The conveyor's two side rails need joining at each end, and the same part should serve both ends.

Take the part's own axis, at the belt's middle, as datum.
- The rails' webs face each other 258.8 mm either side. Their ends are 50.8 mm high at the front and 62.8 mm at the rear, where a toe reaches 12 mm below the part, and will cover the part's ends.
- A lift-off tray rests on top, 25.4 mm above the axis. Its hook drops 8 mm down the belt side, with 32.15 mm from the hook's inner face to the part's outer face. The tray's heels press on that outer face 44 mm below the top.
- At the idler end, two M5 cap screws pull the belt tight. They sit 252.4 mm either side, 3.6 mm above the axis, with 8.5 mm heads. The heads bear on the belt side and are turned from outside the oven.

A jammed belt pulls each screw with 410 N; the tray adds 30 N. Food area, washed by hand. 1,200 a year.

The tray wants a flat top and two flat sides, and the rails want something stiff in twist to keep them square. Stock rectangular tube gives all of that with only a saw and a drill. I take 2 × 1¼ inch tube, 50.8 × 31.75 mm with a 1.5 mm wall, in grade 304. It leaves the tray's hook 0.4 mm of play.

The length is 517.6 mm, web to web, so the rails close the ends against crumbs once they are welded. The outside corners are 3 mm, which keeps the side flat down to 47.8 mm below the top, past the place where the tray's heels press.

Each take-up screw passes two different holes. The outer wall has 9 mm, so the head and the key go through. The wall on the belt side has 5.5 mm, so the head seats inside the tube. The head presses on about 33 mm², so 410 N gives 12 MPa. The screws sit 6 mm from the tube's ends, where the pull passes almost straight into the rails.

Drilled holes alone would let crumbs and wash water into the tube. The drive end has no take-up screws, so all four holes would stand open there, and at the idler end the two 9 mm holes would. I shut each 9 mm hole with 10 mm food-grade silicone cord, pushed in until it stops. At the idler end it stops on the screw's head, 5 mm high, and is cut 25 mm long. At the drive end it stops on the belt-side wall and is cut 30 mm long. Either way it ends 0.25 mm inside the outer face, as a plug with a head would hold the tray off its seat. The drive end's two 5.5 mm holes, now backed by the cord, are filled flush with food-grade silicone sealant from the belt side, on the bare welded frame. For the key, a wood screw turned into the idler end's cord draws it out like a cork.

CAD program (OpenSCAD, mm):

```openscad
// Cross tube.

$fn = 96;

HEAVY = 1.21;
FRAME_W = 520;
RAIL_TOP = 200;
RAIL_H = 50.8;
TUBE_W = 31.75;
TUBE_WALL = 1.5;
TUBE_R = 3;
SHAFT_Z = 178.2;
BLOCK_T = 12.7;
TAKE_UP_HOLES = [5.5, 9];  // in the cross tube, for an M5 screw and its head; silicone shuts those left open
WEB_Y = FRAME_W / 2 - HEAVY;
SIDES = [-1, 1];
BLOCK_Y = WEB_Y - BLOCK_T / 2;
TAKE_UP_HOLE_SPOTS = [for (s = SIDES) [s * BLOCK_Y, SHAFT_Z - (RAIL_TOP - RAIL_H / 2)]];

module rounded_rect(size, r) {
    offset(r) offset(delta = -r) square(size, center = true);
}

module tube() {
    rotate([90, 0, 0])
        linear_extrude(2 * WEB_Y, center = true)
            difference() {
                rounded_rect([TUBE_W, RAIL_H], TUBE_R);
                rounded_rect([TUBE_W - 2 * TUBE_WALL, RAIL_H - 2 * TUBE_WALL], TUBE_R - TUBE_WALL);
            }
}

module holes(d, side) {
    for (spot = TAKE_UP_HOLE_SPOTS)
        translate([side * TUBE_W / 2, spot[0], spot[1]])
            rotate([0, 90, 0])
                cylinder(h = 2 * TUBE_R, d = d, center = true);
}

difference() {
    tube();
    for (i = [0, 1])
        holes(TAKE_UP_HOLES[i], SIDES[i]);
}
```
